- Turning core of an air union between a robot's flange and its gripper ring; a still body surrounds it.
- Datum: the robot flange's face, z toward the gripper.
- Flange: 31.5 mm recess, 6 mm deep; four M6 on a 50 mm circle at 45°; 6 mm dowel at 0°, standing out 6 mm.
- Body: 69 mm bore, air ports at z = 26 and 36; its end plate, still too, has a 78 mm bore from z = 0 to 4.8. Bearings: 6814 (70 mm bore) from z = 5 to 15, and 6813 (65 mm bore) from 49.5 to 59.5, whose inner ring must float by 0.5 mm.
- Gripper ring at z = 60: 31.5 mm recess; M5 holes on 50 mm at ±76° and ±166°; air holes on 50 mm at 258° and 102°.
- Two separate air lines, 6 bar.
- 20 kg at 150 mm from the flange; 56 N m; 520°/s.
- Dry air inside, coolant mist outside. Yearly: 2,000.

Two air lines have to cross from a still bore into a turning part. Two ring grooves at z = 26 and 36 meet the ports at any angle, and three seal grooves at 21, 31 and 41 keep the lines apart. Each seal groove has a 64.6 mm floor. In the 69 mm bore this leaves 2.2 mm for a 2.5 mm O-ring, a squeeze of 12%. The seals slide at only 0.31 m/s.

From each air groove a 3 mm cross hole meets a 4 mm drilling up to the gripper ring, with a recess there for a small O-ring.

The land is 68.8 mm, so it runs 0.1 mm clear of the bore. The 70 mm journal is a light press fit; the 65 mm one is 0.02 mm under size, so that its ring can float.

Four M6 screws, sunk 10 mm, clamp it to the flange. At 9 kN each, friction holds 4 × 9,000 × 0.15 × 0.025 = 135 N m, against 56.

It is 6061-T6, for low weight. Journals, land and grooves are turned in one chucking, so they run true to each other.

The part in FreeCAD (millimetres):

```python
"""Adapter spindle. The robot flange's face is z = 100 (HAND) here, so each z is 100 more than from that face; z points to the gripper."""

import math
import FreeCAD as App
import Part
from FreeCAD import Vector


def polar(radius, angle, centre=(0, 0)):
    return centre[0] + radius * math.cos(math.radians(angle)), centre[1] + radius * math.sin(math.radians(angle))


def bolt_circle(diameter, count, start=0):
    return [polar(diameter / 2, start + 360 * k / count) for k in range(count)]


def both_sides(spots):
    """Each spot, and its mirror image across the x axis."""
    return [*spots, *[(x, -y) for x, y in reversed(spots)]]


HAND = 100
FLIP = App.Rotation(Vector(1, 0, 0), 180)
LEAD_IN = 0.5
RING_PRESS = 0.01
FLANGE_CIRCLE = 50
FLANGE_RECESS = 31.5
FLANGE_DOWEL = 6
TOOL_PLATE = (122, 12)
TOOL_BODY = (108, 48)
BODY_START = HAND + TOOL_PLATE[1]
BODY_END = BODY_START + TOOL_BODY[1]
UPPER_BEARING, LOWER_BEARING = (70, 90, 10), (65, 85, 10)  # bore, outside, width: 6814-2RS and 6813-2RS
BEARING_FLOAT = 0.5  # the lower one's inner ring is free by this to either side
UPPER_SEAT, LOWER_SEAT = HAND + 5, BODY_END - BEARING_FLOAT - LOWER_BEARING[2]
TOOL_LAND = 68.8
TOOL_COLLAR = 76
TOOL_HOLLOW = 22
AIR_Z, SEAL_Z, GROOVE, AIR_FLOOR, SEAL_FLOOR = (126, 136), (121, 131, 141), 3.15, 63, 64.6  # two air grooves between three seals
AIR_RING_SEAT = (7.5, 1.2)
AIR_PASSAGE, CROSS_HOLE, AIR_ANGLES = 4, 3, (258, 102)  # the lines' places in spindle and ring
TOOL_SCREWS = bolt_circle(FLANGE_CIRCLE, 4, 45)
TOOL_SCREW_GRIP = 50
TOOL_SCREW_CLEARANCE, TOOL_SCREW_COUNTERBORE = 6.6, 11  # M6; ISO 273, medium
RING_SCREWS = both_sides([polar(FLANGE_CIRCLE / 2, angle) for angle in (76, 166)])
RING_SCREW, RING_SCREW_PITCH, RING_SCREW_LENGTH, RING_SCREW_GRIP = 5, 0.8, 16, 5.5
AIR_SPOTS = [polar(FLANGE_CIRCLE / 2, angle) for angle in AIR_ANGLES]


def spun(profile, at=App.Placement()):
    """Revolves a profile of (diameter, z) about the z axis of a placement."""
    points = [Vector(d / 2, 0, z) for d, z in profile]
    turned = Part.Face(Part.makePolygon([*points, points[0]])).revolve(Vector(0, 0, 0), Vector(0, 0, 1), 360)
    return turned.transformed(at.toMatrix())


def drilled(diameter, depth, at):
    """A blind hole with the drill's point, from z = 0 down."""
    return spun([(0, 0), (diameter, 0), (diameter, -depth), (0, -depth - 0.3 * diameter)], at)


def reamed(diameter, depth, at):
    """A blind dowel hole, from z = 0 down, with the drill's run-out under it."""
    core = diameter - 0.2
    return spun([(0, 0), (diameter, 0), (diameter, -depth), (core, -depth), (core, -depth - 1), (0, -depth - 1 - 0.3 * core)], at)


def tapped(diameter, pitch, thread, at):
    """A tapped hole, from z = 0 down, with the tap drill's hole under the full thread."""
    core, deep = diameter - pitch, thread + 2 * pitch
    return spun([(0, 0), (diameter, 0), (diameter, -thread), (core, -thread), (core, -deep), (0, -deep - 0.3 * core)], at)


def stepped(outside, inside):
    """A turned profile from steps of (diameter, z0, z1), rising in z, with a cone across any gap between them; each square outer corner from 8 mm up gets a lead-in."""
    loop = [p for d, z0, z1 in outside for p in ((d, z0), (d, z1))]
    loop += [p for d, z0, z1 in reversed(inside) for p in ((d, z1), (d, z0))]
    profile = []
    for before, (d, z), after in zip([loop[-1], *loop], loop, [*loop[1:], loop[0]]):
        come, go = Vector((d - before[0]) / 2, z - before[1], 0), Vector((after[0] - d) / 2, after[1] - z, 0)
        if d >= 8 and come.cross(go).z > 0 and abs(come.dot(go)) < 1e-6:
            size = LEAD_IN if min(come.Length, go.Length) > 1.4 else 0.2
            come.normalize()
            go.normalize()
            profile += [(d + 2 * v.x, z + v.y) for v in (come * -size, go * size)]
        else:
            profile.append((d, z))
    return profile


SLIP = 0.02
DOWEL_SPOT, DOWEL_SLIP_HOLE = (FLANGE_CIRCLE / 2, 0), FLANGE_DOWEL + 0.03
UPPER_SEAT_END = UPPER_SEAT + UPPER_BEARING[2]  # the upper bearing centres the plate on the body, and is shut in between them
TOOL_SPINDLE_PROFILE = stepped([(FLANGE_RECESS - SLIP, HAND - 4, HAND), (TOOL_COLLAR, HAND, UPPER_SEAT), (UPPER_BEARING[0] + RING_PRESS, UPPER_SEAT, UPPER_SEAT_END), (TOOL_LAND, UPPER_SEAT_END, LOWER_SEAT - BEARING_FLOAT),
                                (LOWER_BEARING[0] - SLIP, LOWER_SEAT - BEARING_FLOAT, BODY_END), (FLANGE_RECESS - SLIP, BODY_END, BODY_END + 4)], [(TOOL_HOLLOW, HAND - 4, BODY_END + 4)])
TOOL_GROOVES = [*[(SEAL_FLOOR, z) for z in SEAL_Z], *[(AIR_FLOOR, z) for z in AIR_Z]]
DOWEL_SLIP_DEEP = 7

spindle = spun(TOOL_SPINDLE_PROFILE)
cuts = []
for floor, z in TOOL_GROOVES:
    z0, z1 = z - GROOVE / 2, z + GROOVE / 2
    cuts.append(spun([(floor, z0), (TOOL_COLLAR, z0), (TOOL_COLLAR, z1), (floor, z1)]))

# clearance holes of the tool screws, counterbored from the far end
under_head = HAND + TOOL_SCREW_GRIP
for x, y in TOOL_SCREWS:
    cuts.append(spun([(0, HAND), (TOOL_SCREW_CLEARANCE, HAND), (TOOL_SCREW_CLEARANCE, under_head),
                      (TOOL_SCREW_COUNTERBORE, under_head), (TOOL_SCREW_COUNTERBORE, BODY_END), (0, BODY_END)],
                     App.Placement(Vector(x, y, 0), App.Rotation())))

cuts.append(reamed(DOWEL_SLIP_HOLE, DOWEL_SLIP_DEEP, App.Placement(Vector(*DOWEL_SPOT, HAND), FLIP)))

ring_thread = RING_SCREW_LENGTH - RING_SCREW_GRIP + 1.5 * RING_SCREW_PITCH
for x, y in RING_SCREWS:
    cuts.append(tapped(RING_SCREW, RING_SCREW_PITCH, ring_thread, App.Placement(Vector(x, y, BODY_END), App.Rotation())))

for (x, y), angle, z in zip(AIR_SPOTS, AIR_ANGLES, AIR_Z):
    cuts.append(drilled(AIR_PASSAGE, BODY_END - z + 2, App.Placement(Vector(x, y, BODY_END), App.Rotation())))
    # the cross hole runs inward from the land, through the air groove, to the passage
    outward = App.Rotation(Vector(0, 0, 1), angle) * App.Rotation(Vector(0, 1, 0), 90)
    mouth = App.Placement(Vector(*polar(TOOL_LAND / 2, angle), z), outward)
    cuts.append(drilled(CROSS_HOLE, (TOOL_LAND - FLANGE_CIRCLE) / 2, mouth))
    cuts.append(Part.makeCylinder(AIR_RING_SEAT[0] / 2, AIR_RING_SEAT[1], Vector(x, y, BODY_END - AIR_RING_SEAT[1])))

for tool in cuts:
    spindle = spindle.cut(tool)

result = spindle
Part.show(result)
```
